- Connects a drain hose to the lower coolant pipe of a generator set, so that a service technician can empty the circuit at the skid's edge.
- Pipe: mild steel, 70 mm outside, 3 mm wall. A 12 mm hole in its side takes the nipple, which points out square to the pipe.
- Hose: push-on rubber with a nominal 12 mm bore. Its mouth stops 7 mm from the pipe's surface, and a clip 9 mm wide holds it.
- Coolant at 1 bar, up to about 100 °C. The hose is plugged at its far end, so the joint is always under pressure.
- 400 pieces a year.

The nipple is a short tube that has to weld into one part and seal in another.

I turn and drill it from S235 bar, which welds to the pipe; both are then powder coated. It is 12 mm outside, to fit both the pipe's hole and the hose, and 34 mm long. Of that, 3 mm lie in the pipe's wall, 1 mm stands inside it and 30 mm stand outside. The first 7 mm stay free for the weld. The hose then grips 23 mm, more than twice the clip's width.

The outside is plain, without a bead. At 1 bar the hose is pushed off with only 0.1 × π / 4 × 12² = 11 N, which the clip holds easily.

The bore is 8 mm. This leaves a 2 mm wall, stiff enough to weld and to clamp on. A small bore drains slowly, which does no harm at a service.

A 0.5 mm chamfer at the free end lets the hose start without being cut.

The model, in build123d:

```python
"""Drain nipple."""

import math
from build123d import *

X = Vector(1, 0, 0)
Z = Vector(0, 0, 1)


def bent_line(points, radii, closed=False):
    """Straights through the points, with an arc of the given radius in each corner."""
    points, corners, edges = [Vector(p) for p in points], [], []
    for k, (p, r) in enumerate(zip(points, radii)):
        if r and (closed or 0 < k < len(points) - 1):
            a, b = (points[k - 1] - p).normalized(), (points[(k + 1) % len(points)] - p).normalized()
            half = math.acos(a.dot(b)) / 2
            corners.append((p + a * (r / math.tan(half)), p + (a + b).normalized() * (r / math.sin(half) - r), p + b * (r / math.tan(half))))
        else:
            corners.append((p,))
    for corner, following in zip(corners, corners[1:] + [corners[0] if closed else None]):
        if len(corner) == 3:
            edges.append(Edge.make_three_point_arc(*corner))
        if following and (following[0] - corner[-1]).length > 1e-6:
            edges.append(Edge.make_line(corner[-1], following[0]))
    return Wire(edges)


def turned(profile, at=(0, 0, 0), way=X, mode=Mode.ADD):
    """A body of revolution; each corner is (along, radius) or (along, radius, fillet)."""
    plane = Plane(at, z_dir=way)
    corners = [plane.from_local_coords((c[1], 0, c[0])) for c in profile]
    revolve(Face(bent_line(corners, [c[2] if len(c) > 2 else 0 for c in profile], True)), Axis(at, way), mode=mode)


def boss_outline(d, high):
    """The turned outside of a weld boss, from its free end."""
    return [(high, d / 2 - 0.5), (high - 0.5, d / 2), (0, d / 2)]


def weld_boss(d, high, screw):
    turned([*boss_outline(d, high), (0, screw / 2), (high, screw / 2)], way=Z)


NIPPLE_D, NIPPLE_L, NIPPLE_BORE = 12, 34, 8
d = NIPPLE_D
bore = NIPPLE_BORE

with BuildPart() as nipple:
    weld_boss(d, NIPPLE_L, bore)

result = nipple.part
```
